Four of these carry the loose outer shell of a robotic mower on its chassis. When the mower bumps into something the shell must shift 7 mm horizontally and come back by itself. Heights are from the top of the chassis bracket.

1. Bracket: 3 mm thick, with a 30 mm round hole.
2. Shell: a post about 10.3 mm thick comes down on the hole's axis. Its shoulder, 16 mm across, rests at height 41.
3. The rear posts end 5 mm below that shoulder, the front ones 13 mm below. A 15 mm washer is screwed to each end from underneath.
4. The front of the shell must be able to rise 8 mm; the rear must not.
5. Load: about 5 N down, and about 5 N sideways at full shift.
6. Outdoors, wet, -10 to 50 °C. It should go in by hand.

Needed: 120,000 a year.

Something that bends softly in every direction and returns by itself asks for rubber. EPDM stands sun and water. I make a hollow cone, 41 mm high, with a wall of about 2.9 mm, so it shears and tilts instead of being crushed. The real stiffness has to be tested, and the hardness of the rubber can be tuned without changing the mould.

The foot has a groove for the 3 mm bracket between two lips 36 mm across. The lower lip tapers, so a thumb can push it through the 30 mm hole, and the cone is hollow there to let it fold.

The top is a 5 mm cap with a 10.7 mm bore. At the rear, post and washer grip exactly those 5 mm. At the front the longer post leaves 8 mm between cap and washer, which is the lift. One shape therefore serves both ends. It is pressed in a split mould round a core, and the hollow leaves room for washer and screwdriver from below.

The part in build123d (millimetres):

```python
"""Shell mount."""

from build123d import *

MOUNT_TOP = 176
MOUNT_CAP = 5  # thickness of a mount's top
RIM_Z = 135
LUG_HOLE = 30
LUG_THICK = 3
MOUNT_BORE = 10.7

height = MOUNT_TOP - RIM_Z
with BuildPart() as mount:
    with BuildSketch(Plane.XZ):
        Polygon((16.5, -LUG_THICK - 3), (18, -LUG_THICK - 1), (18, -LUG_THICK), (LUG_HOLE / 2, -LUG_THICK), (LUG_HOLE / 2, 0), (18, 0), (18, 2), (15.2, 3), (11.6, height - 1.5), (10, height),
                (MOUNT_BORE / 2, height), (MOUNT_BORE / 2, height - MOUNT_CAP), (9, height - MOUNT_CAP), (12.4, 2), (12.8, -LUG_THICK - 3), align=None)
    revolve(axis=Axis.Z)

result = mount.part
```
